Fixed foot of a turning robot arm. Datum: middle of the underside, z up, mm.
- Platform: M16 bolts on a 340 square; 12 mm pins at (145, −145), (−145, 145).
- Reducer's fixed half: face z 98, 150 spigot 4 deep, twelve M10 from below on a 122 circle, 6 mm pin at (−59, 16). Drain fitting at (16, −59), hose to an M14 × 1.5 outlet at (0, −178.5, 48).
- Turning above: stop pin at radius 140 to z 99, skirt from z 142.
- Cable flange, 90 across, hanging to z 94.
- Stop blade: underside z 107, shoulder at y −192, M12 at (±46, −206); 37 kN sideways at y −140.
- Connector plate: 202 × 122 at x −245, centre z 68, M4 at y ±94 and ±32, z 14 and 122.
- M5 from below: wire clamp (−105, −15, 62), earth screw.
- 6 mm gauge slot in the rim, toward +x.
- Crash moment 12.7 kN m. 100 a year.

The blade's seat takes a 37 kN blow, so I want a metal that yields before it cracks. Ductile iron does, and sand casting forms bell, feet and connector box in one piece at this volume.

With its draft, the bell's wall is 8 mm at the rim, 11 mm just above the deck and 9 to 10 mm below it. The deck's top at z 95 clears the turning stop pin by 4 mm, and the metal under the reducer's screws is 25 mm thick. A 98 mm hole passes the cable flange. The rim ends at z 140, 2 mm below the skirt.

The crash sets the deck's thickness. From the reducer's pad, 90 mm in radius, to the bell at 167 it is a plain ring. At 10 mm, even with its outer edge held rigid, the crash would bend it with 0.97 × 12,700,000 / (167 × 10²) = 740 MPa, and ductile iron 400-15 yields at 250. So the deck is 20 mm thick, with its underside at z 75, and the passage to the connector box stays below it, up to z 72. The deck sees 185 MPa, or 249 if the bell lets its edge tilt freely.

The crash sets the metal under the reducer's screws as well. At the edge of the reducer's fixed half, 75 mm in radius, it would bend 18 mm with 1.41 × 12,700,000 / (167 × 18²) = 331 MPa. So the screws' face is at z 73, and the 25 mm above it see 172 MPa, or 214 if the bell lets the deck's edge tilt freely. I ask the arm's designer for M10 screws 40 mm long here, which hold 15 mm in the reducer; 35 mm ones would hold only 10. The drain fitting, 20 mm long, ends 5 mm up its 14 mm hole, where a slit tube pushed up round the hose releases it.

Four diagonal feet carry the bolts. On the worst diagonal one bolt sees 12,700 / (2 × 0.34) × 1.41 = 26 kN, so each foot is 22 mm thick under its washer and has two gussets, with room for a socket between them.

Two columns rise under the blade's ends, and their milled shoulder locates it. The core leaves through the open underside and the 174 by 94 mm window behind the connector plate. The large machined faces have about 3 mm of stock.

The part in FreeCAD (millimetres):

```python
"""Base."""

import math
import FreeCAD as App
import Part
from FreeCAD import Vector

PITCH = {3: 0.5, 4: 0.7, 5: 0.8, 6: 1, 8: 1.25, 10: 1.5, 12: 1.75, 16: 2}
CLEARANCE = {3: 3.4, 4: 4.5, 5: 5.5, 6: 6.6, 8: 9, 10: 11, 12: 13.5, 16: 18}
STOCK = 3  # machining stock on castings
DRAFT = 1.5
LEAD = 0.5
PIN_LENGTH = {4: 8, 6: 14, 12: 24}  # dowels, by their diameter
NOTCH, NOTCH_CORNER = 6, 2


class Holes:
    """A pattern of like holes that enter the metal at a face."""

    def __init__(self, face, spots, d, depth, pitch=0, through=True, sink=(), reamed=False):
        self.face = face
        self.spots = spots
        self.d = d
        self.depth = depth
        self.pitch = pitch  # tapped
        self.through = through
        self.sink = sink  # counterbore: diameter, depth
        self.reamed = reamed

    @property
    def core(self):
        """The drill's diameter."""
        return self.d - (self.pitch or self.reamed * (0.1 if self.d <= 6 else 0.15))

    @property
    def drilled(self):
        """Depth of the drill's full diameter."""
        return self.depth if self.through else self.depth + (2.5 * self.pitch or 0.6 * self.reamed)


def tapped(face, spots, m, depth, through=False, pitch=None):
    return Holes(face, spots, m, depth, pitch or PITCH[m], through)


def plain(face, spots, m, depth):
    return Holes(face, spots, CLEARANCE[m], depth)


def pinned(face, d, *spots):
    return Holes(face, list(spots), d, PIN_LENGTH[d] / 2 + 0.5, through=False, reamed=True)


def polar(r, angle):
    return r * math.cos(math.radians(angle)), r * math.sin(math.radians(angle))


def ring(pcd, count, start=0):
    return [polar(pcd / 2, start + 360 * k / count) for k in range(count)]


def corners(length, width, x=0, y=0):
    return [(x + i * length / 2, y + j * width / 2) for i, j in ((1, 1), (-1, 1), (-1, -1), (1, -1))]


def facing(way, x=0, y=0, z=0):
    """The plane through a point that looks along an axis of its link."""
    normal = Vector(*[int(way[0] + "1") * (way[1] == axis) for axis in "XYZ"])
    x_dir = Vector(0, 1, 0) if way[1] == "X" else Vector(1, 0, 0)
    return App.Placement(Vector(x, y, z), App.Rotation(x_dir, normal.cross(x_dir), normal, "ZXY"))


def clocked(plane, angle):
    return plane * App.Placement(Vector(0, 0, 0), App.Rotation(Vector(0, 0, 1), angle))


def moved(plane, x=0, y=0, z=0):
    return plane * App.Placement(Vector(x, y, z), App.Rotation())


class RV1:
    carrier = 150
    out_pcd = 122
    out_m = 10


CARRIER_SCREWS = 12
DRAIN_ANGLE = 75
RECESS = 4  # a carrier's pilot goes so deep into its link
BASE_R, BASE_FLANGE_R, BASE_RIM, BASE_WALL = 176, 200, 140, 9
FOOT_SQUARE, FOOT_R, FOOT_WIDTH, FOOT, GUSSET_Y = 340, 275, 100, 22, 37
BOX_END, BOX_WIDTH, BOX_TOP = 245, 216, 134
BASE_DECK, BASE_PAD, BASE_HOLE = 75, 73, 98  # undersides of the deck and of its pad, and the hole in it
BASE_DECK_THICK = 20  # a crash bends the ring between pad and bell
BASE_SEAT_D, BASE_PAD_D = 170, 190  # faced under and over the pad
TRUNK_REACH = 15
CLAMP_THREAD = tapped(facing("-Z", z=62), [(-105, TRUNK_REACH)], 5, 11)


class BLADE:
    shoulder = 192
    end = 222
    width = 124
    slot = 56
    under = 3
    column = 32


BLADE_SEAT = clocked(facing("+Z", z=107), -90)
BLADE_THREADS = tapped(BLADE_SEAT, [(BLADE.shoulder + 14, side * (BLADE.width - BLADE.column) / 2) for side in (1, -1)], 12, 24)


class DRAIN_OUTLET:
    m = 14
    pitch = 1.5


OUTLET_THREAD = tapped(facing("-Y", 0, -BASE_R - 2.5, 48), [(0, 0)], DRAIN_OUTLET.m, BASE_WALL, through=True, pitch=DRAIN_OUTLET.pitch)


class OUTLET_FLAT:
    width = 26
    corner = 10
    low = OUTLET_THREAD.face.Base.z - 12


J1_UNIT = facing("+Z", z=98)
J1_CARRIER_PIN = pinned(J1_UNIT, 6, polar(RV1.out_pcd / 2, -195))
PANEL = facing("-X", -BOX_END, 0, 68)
WINDOW_SIZE = (174, 94, 8)
PANEL_SPOTS = corners(188, 108) + corners(64, 108)
FOOT_HOLES = Holes(facing("+Z", z=FOOT + 2), corners(FOOT_SQUARE, FOOT_SQUARE), CLEARANCE[16], FOOT + 2, sink=(34, 2))
FOOT_DOWELS = Holes(facing("-Z"), ring(410, 2, 45), 12, 14, through=False, reamed=True)
J1_CARRIER_HOLES = plain(facing("-Z", z=BASE_PAD), ring(RV1.out_pcd, CARRIER_SCREWS), RV1.out_m, J1_UNIT.Base.z - BASE_PAD)
J1_DRAIN_WAY = Holes(J1_CARRIER_HOLES.face, [polar(RV1.out_pcd / 2, DRAIN_ANGLE)], 14, J1_CARRIER_HOLES.depth)
DECK_THREADS = tapped(facing("+Z", z=BASE_DECK + BASE_DECK_THICK), ring(232, 4, 45), 8, BASE_DECK_THICK, through=True)  # hold the casting on the mill, and are then blanked
PANEL_THREADS = tapped(PANEL, PANEL_SPOTS, 4, 10)
EARTH_THREAD = tapped(J1_CARRIER_HOLES.face, [(-54, 54)], 5, 10)


def profile(outline):
    """A wire through corners (u, v) or (u, v, radius), rounded as they say."""
    turns = []
    for before, corner, after in zip(outline[-1:] + outline[:-1], outline, outline[1:] + outline[:1]):
        p = Vector(corner[0], corner[1], 0)
        if len(corner) > 2:
            radius = corner[2]
            a = (Vector(before[0], before[1], 0) - p).normalize()
            b = (Vector(after[0], after[1], 0) - p).normalize()
            half = a.getAngle(b) / 2
            reach = radius / math.tan(half)
            middle = (a + b).normalize() * (radius / math.sin(half) - radius)
            turns.append((p + a * reach, p + middle, p + b * reach))
        else:
            turns.append((p,))
    edges = []
    for turn, following in zip(turns, turns[1:] + turns[:1]):
        if len(turn) > 1:
            edges.append(Part.Arc(*turn).toShape())
        edges.append(Part.LineSegment(turn[-1], following[0]).toShape())
    return Part.Wire(edges)


def spin(outline, about=App.Placement()):
    """Revolves a half section (r, z) about a plane's normal."""
    solid = Part.Face(profile(outline)).revolve(Vector(0, 0, 0), Vector(0, 1, 0), 360)
    solid.Placement = about * App.Placement(Vector(0, 0, 0), App.Rotation(Vector(1, 0, 0), 90))
    return solid


def panel(plane, length, width, radius, x=0, y=0, inset=0):
    """A rounded rectangle, drawn so far inside its outline."""
    spots = corners(length - 2 * inset, width - 2 * inset, x, y)
    wire = profile([(u, v, radius - inset) for u, v in spots])
    wire.Placement = plane
    return wire


def block(plane, outline, amount, taper=0):
    """Extrudes a panel along its plane's normal."""
    if taper:
        inset = amount * math.tan(math.radians(taper))
        return Part.makeLoft([panel(plane, *outline), panel(moved(plane, z=amount), *outline, inset=inset)], True, True)
    return Part.Face(panel(plane, *outline)).extrude(plane.Rotation.multVec(Vector(0, 0, amount)))


def seam(shape, *parts):
    """The edges where the parts of a shape meet."""
    old = Part.Compound([edge for part in parts for edge in part.Edges])
    found = []
    for edge in shape.Edges:
        middle = edge.valueAt((edge.FirstParameter + edge.LastParameter) / 2)
        if old.distToShape(Part.Vertex(middle))[0] > 0.01:
            found.append(edge)
    return found


def boss(face, spot, d, depth):
    """A drafted round boss under a face."""
    return spin([(0, 0), (d / 2, 0), (d / 2 + depth / 16, -depth), (0, -depth)], moved(face, *spot))


def bore(face, d, depth, lead=LEAD, above=STOCK + 2):
    """A bored seat with a lead-in at its mouth."""
    mouth = [(d / 2, -lead), (d / 2 + lead, 0)] if lead else []
    return spin([(0, -depth), (d / 2, -depth), *mouth, (d / 2 + lead, above), (0, above)], face)


def notch(face, inner, outer, depth=4):
    """A slot along a face's x. Each joint has one in both of its links, and stands at zero when a gauge key drops into the two"""
    return block(moved(face, z=-depth), (outer - inner, NOTCH, NOTCH_CORNER, (outer + inner) / 2), depth + 1)


def skim(face, d, above=STOCK + 2):
    """Faces off the stock within a circle."""
    return bore(face, d, 0, 0, above)


def drill(*patterns):
    tools = []
    for holes in patterns:
        r, core = holes.d / 2, holes.core / 2
        mouth = [(holes.sink[0] / 2, 0), (holes.sink[0] / 2, -holes.sink[1]), (r, -holes.sink[1])] if holes.sink else [(r, 0)]
        end = [(0, -holes.depth)] if holes.through else [(core, -holes.depth), (core, -holes.drilled), (0, -holes.drilled - core * math.tan(math.radians(20)))]
        for spot in holes.spots:
            tools.append(spin([(0, 0), *mouth, (r, -holes.depth), *end], moved(holes.face, *spot)))
    return tools


def foot_plan(z, inset=0):
    """The round flange and its four feet, drawn so far inside their outline."""
    corner, root = 10, 12
    side = FOOT_WIDTH / 2
    reach = BASE_FLANGE_R + root
    centre = Vector(math.sqrt(reach ** 2 - (side + root) ** 2), side + root, 0)
    half = [
        centre * ((BASE_FLANGE_R - inset) / reach),
        centre + (centre * (-1 / reach) + Vector(0, -1, 0)).normalize() * (root + inset),
        Vector(centre.x, side - inset, 0),
        Vector(FOOT_R - corner, side - inset, 0),
        Vector(FOOT_R - corner, side - corner, 0) + Vector(1, 1, 0).normalize() * (corner - inset),
        Vector(FOOT_R - inset, side - corner, 0),
    ]
    points = [Vector(p.x, -p.y, 0) for p in half] + half[::-1]
    edges = []
    for angle in (45, 135, 225, 315):
        turn = App.Rotation(Vector(0, 0, 1), angle)
        p = [turn.multVec(point) for point in points]
        following = App.Rotation(Vector(0, 0, 1), angle + 90).multVec(points[0])
        edges += [
            Part.Arc(p[0], p[1], p[2]).toShape(),
            Part.LineSegment(p[2], p[3]).toShape(),
            Part.Arc(p[3], p[4], p[5]).toShape(),
            Part.LineSegment(p[5], p[6]).toShape(),
            Part.Arc(p[6], p[7], p[8]).toShape(),
            Part.LineSegment(p[8], p[9]).toShape(),
            Part.Arc(p[9], p[10], p[11]).toShape(),
            Part.Arc(p[11], Vector(*polar(BASE_FLANGE_R - inset, angle + 45), 0), following).toShape(),
        ]
    wire = Part.Wire(edges)
    wire.Placement = facing("+Z", z=z)
    return wire


def base_body():
    """The outside as cast: a bell on four gusseted feet, with the connector box behind."""
    pad = J1_UNIT.Base.z + RECESS + STOCK
    deck = BASE_DECK + BASE_DECK_THICK
    floor = facing("+Z", z=-STOCK)
    bell = spin([(0, -STOCK), (BASE_R + 7, -STOCK), (BASE_R, BASE_RIM + STOCK), (0, BASE_RIM + STOCK)])

    box = block(floor, (140, BOX_WIDTH, 8, 65 - BOX_END), BOX_TOP + STOCK, 1.1)
    box = box.makeFillet(3, [edge for edge in box.Edges if edge.CenterOfMass.z > BOX_TOP - 0.01])
    joined = box.fuse(bell).removeSplitter()
    box = joined.makeFillet(5, [edge for edge in seam(joined, box, bell) if edge.CenterOfMass.z > 0])

    height = FOOT + 2 + STOCK
    feet = Part.makeLoft([foot_plan(-STOCK), foot_plan(FOOT + 2, height * math.tan(math.radians(2)))], True, True)
    joined = feet.fuse(bell).removeSplitter()
    base = joined.makeFillet(8, seam(joined, feet, bell))

    gussets = []
    for angle in (45, 135, 225, 315):
        for y in (GUSSET_Y, -GUSSET_Y):
            low = panel(clocked(facing("+Z", z=FOOT), angle), 110, 13, 4, FOOT_R - 62, y)
            high = panel(clocked(facing("+Z", z=BASE_RIM - 6), angle), 12, 9, 4, BASE_R - 12, y)
            gussets.append(Part.makeLoft([low, high], True, False))
    joined = base.fuse(gussets).removeSplitter()
    base = joined.makeFillet(4, seam(joined, base, *gussets))

    base = base.fuse(box).removeSplitter()
    for _, y in BLADE_THREADS.spots:  # a stepped column under each end of the stop blade
        for out, top, wide in ((BLADE.end + 3, BLADE_SEAT.Base.z, 5), (BLADE.shoulder + 6, BASE_RIM, 1)):
            column = block(clocked(floor, -90), (70, BLADE.column + wide, 8, out - 35, y), top + 2 * STOCK, 1.1)
            base = base.fuse(column).removeSplitter()
    base = base.cut(spin([(0, pad), (86, pad), (90, deck, 4), (BASE_R - BASE_WALL, deck, 6), (BASE_R - BASE_WALL + 1.5, BASE_RIM + 5), (0, BASE_RIM + 5)]))
    return base.cut(block(moved(BLADE_SEAT, z=-BLADE.under), (40, BLADE.slot, 3, BASE_R), BASE_RIM, -DRAFT))


def base_core():
    """The room under the deck and in the box, with its prints"""
    inside = BASE_R + 6 - BASE_WALL
    core = spin([(0, -40), (inside - 3, -40), (inside, -STOCK), (inside - 3, BASE_DECK, 8), (84, BASE_DECK, 4), (78, BASE_PAD - STOCK), (BASE_HOLE / 2 + 1, BASE_PAD - STOCK), (BASE_HOLE / 2 - 1, 130), (0, 130)])
    window = block(moved(PANEL, z=40), WINDOW_SIZE, -60)
    room = block(moved(PANEL, z=-14), (BOX_WIDTH - 26, 110, 8), BASE_R + 22 - BOX_END)
    passage = block(facing("-X", -190, 0, 43), (BOX_WIDTH - 32, 58, 8), -70)  # the passage to the box, which stays below the deck
    core = core.fuse([window, room, passage]).removeSplitter()
    return core.cut(boss(CLAMP_THREAD.face, CLAMP_THREAD.spots[0], 13, BASE_DECK + 2 - CLAMP_THREAD.face.Base.z))


base = base_body().cut(base_core())
base = base.common(Part.makeBox(BOX_END + 300, 600, BASE_RIM, Vector(-BOX_END, -300, 0)))
base = base.cut(skim(J1_CARRIER_HOLES.face, BASE_SEAT_D))
base = base.cut(skim(moved(J1_UNIT, z=RECESS), BASE_PAD_D))
base = base.cut(bore(moved(J1_UNIT, z=RECESS), RV1.carrier, RECESS))
base = base.cut(block(BLADE_SEAT, (40, BLADE.width + 10, 1, BLADE.shoulder + 20), BASE_RIM))

half, r = OUTLET_FLAT.width / 2, OUTLET_FLAT.corner
y = OUTLET_THREAD.face.Base.y - r
flat = Part.makeBox(2 * half, 2 * r, BASE_RIM, Vector(-half, y - r, OUTLET_FLAT.low))
ends = [Part.makeCylinder(r, BASE_RIM, Vector(x, y, OUTLET_FLAT.low)) for x in (-half, half)]
base = base.cut(flat.fuse(ends).removeSplitter())

base = base.cut(drill(DECK_THREADS, FOOT_HOLES, FOOT_DOWELS, J1_CARRIER_HOLES, J1_CARRIER_PIN, J1_DRAIN_WAY, OUTLET_THREAD, BLADE_THREADS, PANEL_THREADS, EARTH_THREAD, CLAMP_THREAD))
base = base.cut(notch(facing("+Z", z=BASE_RIM), BASE_R - 12, BASE_R + 6, 3))

result = base.removeSplitter()
Part.show(result)
```
